- The cockpit half of a Cardan joint at the head of a simulator leg.
- Datum: the joint's centre. The cockpit's mounting plate lies 54 mm away, with four M8 threads at ±15 and ±35 mm.
- It holds one axis of a bought cross, parallel to the 70 mm bolt spacing: two needle cups 18 mm across and 11.5 mm long, 47 mm over their ends.
- The cups must be removable, and the one-piece cross must go in without them.
- The opposite fork has ears 26 mm wide and 53 mm across. It swings 46° about this axis and 35° about the other.
- Load: up to 8,140 N along the leg, mostly thrust toward the plate.
- 480 needed a year, for ten hours' use a day.

Two ears on a round flange, with undercuts between them, would be slow to mill from solid. I cast the yoke in 42CrMo4 by lost wax, have it quenched and tempered to a yield of at least 700 MPa, and then machine only the flange face, bolt holes and ear bores.

The ears stand 36 mm apart, and a boss inside each narrows the gap to 27. That seats 10 mm of each cup, so the mean pressure at full thrust is 8,140 / (2 × 18 × 10) = 23 MPa. On the side away from the plate, which thrust doesn't load, the bosses are bevelled and notched to let the cross in.

Both ears are reamed in line to 17.98 mm for a press fit, with a circlip groove behind each cup.

With the leg 35° over about the other axis, full thrust also pushes one ear outward with 8,140 × sin 35° = 4,670 N, 32 mm above its root. The ear is 26 mm wide and 8.5 mm thick there, so the bending stress is 4,670 × 32 / (26 × 8.5² / 6) = 480 MPa. With the leg 46° over about this axis too, the ears share a side force of 8,140 × cos 35° × sin 46° = 4,800 N, which adds 2,400 × 32 / (8.5 × 26² / 6) = 80 MPa. Plain cast steel yields at about 300 MPa, and the ear would stay bent. The tempered 42CrMo4 yields at 1.25 times the 560 MPa that the two make together. The ride itself loads a leg with up to 2,300 N, or 160 MPa here, which this steel bears day after day.

The fork is 32 mm deep below the centre. The opposite ears sweep a 29.5 mm radius, which leaves 2.5 mm. The flange is 95 mm across, so the screw heads sit fully on it, clear of the 56 mm body.

The part in CadQuery (millimetres):

```python
"""Flange yoke, cast in 42CrMo4, quenched and tempered to a yield of at least 700 MPa."""

from math import radians, sqrt, tan
import cadquery as cq

CLEAR = {3: 3.4, 4: 4.5, 5: 5.5, 6: 6.6, 8: 9}
LEAD_IN = 0.5
YOKE_D, EAR_W, EAR_SPAN, FORK_GAP, THROAT, CAST_R = 56, 26, 53, 36, 32, 2
EAR_BOSS_GAP, EAR_BOSS, EAR_BOSS_R, EAR_NOTCH, EAR_BEVEL = 27, (25, 23), 0.5, 12, 10  # a boss inside each ear carries the cup up to its seal; its root and tip, and the notch and bevel that let the cross in
FLANGE_D, FLANGE_T, JOINT_H, BOLT_X, BOLT_Y = 95, 10, 54, 15, 35
CUP_D = 18
CROSS_L = 47
CUP_GRIP = 0.02
CIRCLIP_GROOVE = 19
CIRCLIP_SLOT = 1.1
SIDES = (-1, 1)

BOLTS = [(i * BOLT_X, j * BOLT_Y) for i in SIDES for j in SIDES]


def ear_bosses():
    """They turn about the cross's own axes, so they take nothing from the joint's swing. The notch is on the side that a leg's thrust doesn't load."""
    face = EAR_BOSS_GAP / 2
    crown = face + EAR_W / 2 * tan(radians(EAR_BEVEL))
    notch = cq.Workplane(origin=(0, 0, CUP_D / 4)).box(EAR_NOTCH, FORK_GAP, EAR_W, centered=(True, True, False))
    bevel = (
        cq.Workplane("YZ", origin=(-EAR_W, 0, 0))
        .polyline([(-face, 0), (face, 0), (crown, EAR_W / 2), (-crown, EAR_W / 2)])
        .close()
        .extrude(2 * EAR_W)
    )
    return (
        cq.Workplane("YZ")
        .polyline([(face, 0), (FORK_GAP / 2, 0), (FORK_GAP / 2, EAR_BOSS[0] / 2), (face, EAR_BOSS[1] / 2)])
        .close()
        .revolve(360, (0, 0, 0), (1, 0, 0))
        .cut(notch)
        .cut(bevel)
        .mirror("XZ", union=True)
    )


def fork(back):
    """Two ears about the joint's centre, pin along y, on a round body that reaches down to z = -back."""
    r = EAR_W / 2
    gap = cq.Workplane().box(2 * YOKE_D, FORK_GAP, 2 * THROAT).edges("|X").fillet(CAST_R)
    flats = (
        cq.Workplane()
        .pushPoints([(0, s * (EAR_SPAN + 20) / 2) for s in SIDES])
        .box(2 * YOKE_D, 20, 2 * THROAT)
        .edges("|X")
        .fillet(1)
    )
    body = (
        cq.Workplane("XZ", origin=(0, YOKE_D, 0))
        .moveTo(-r, 0)
        .threePointArc((0, r), (r, 0))
        .lineTo(r, CAST_R - THROAT)
        .tangentArcPoint((r + CAST_R, -THROAT), relative=False)
        .lineTo(YOKE_D, -THROAT)
        .lineTo(YOKE_D, -back)
        .lineTo(-YOKE_D, -back)
        .lineTo(-YOKE_D, -THROAT)
        .lineTo(-r - CAST_R, -THROAT)
        .tangentArcPoint((-r, CAST_R - THROAT), relative=False)
        .close()
        .extrude(2 * YOKE_D)
        .cut(gap)
        .cut(flats)
        .intersect(cq.Workplane().cylinder(2 * back, YOKE_D / 2))
        .union(ear_bosses())
    )

    def at_boss_root(edge):
        y = edge.Center().y
        reach = edge.distance(cq.Vertex.makeVertex(0, y, 0))
        return abs(abs(y) - FORK_GAP / 2) < 0.01 and reach < (EAR_BOSS[0] + EAR_W) / 4

    return body.edges().filter(at_boss_root).fillet(EAR_BOSS_R)


def root_fillet(z):
    """Blends a yoke's round body into its flange at z."""
    r = YOKE_D / 2
    mid = CAST_R * (1 - sqrt(0.5))
    return (
        cq.Workplane("XZ")
        .moveTo(0, z)
        .lineTo(r + CAST_R, z)
        .threePointArc((r + mid, z + mid), (r, z + CAST_R))
        .lineTo(0, z + CAST_R)
        .close()
        .revolve(360, (0, 0, 0), (0, 1, 0))
    )


def cup_seats():
    """The bore through both ears, with a lead-in at each end and a circlip groove behind each cup."""
    d, groove, mouth = CUP_D - CUP_GRIP, (CROSS_L / 2, CROSS_L / 2 + CIRCLIP_SLOT), EAR_SPAN / 2
    half = [
        (d / 2, groove[0]),
        (CIRCLIP_GROOVE / 2, groove[0]),
        (CIRCLIP_GROOVE / 2, groove[1]),
        (d / 2, groove[1]),
        (d / 2, mouth - LEAD_IN),
        (d / 2 + LEAD_IN, mouth),
        (0, mouth),
    ]
    return (
        cq.Workplane("XY")
        .polyline([(x, -y) for x, y in reversed(half)] + half)
        .close()
        .revolve(360, (0, 0, 0), (0, 1, 0))
    )


hole = CLEAR[8]

flange = (
    cq.Workplane(origin=(0, 0, -JOINT_H))
    .circle(FLANGE_D / 2)
    .pushPoints(BOLTS)
    .circle(hole / 2)
    .extrude(FLANGE_T)
)

result = (
    fork(JOINT_H - FLANGE_T)
    .union(flange)
    .union(root_fillet(FLANGE_T - JOINT_H))
    .cut(cup_seats())
)
```
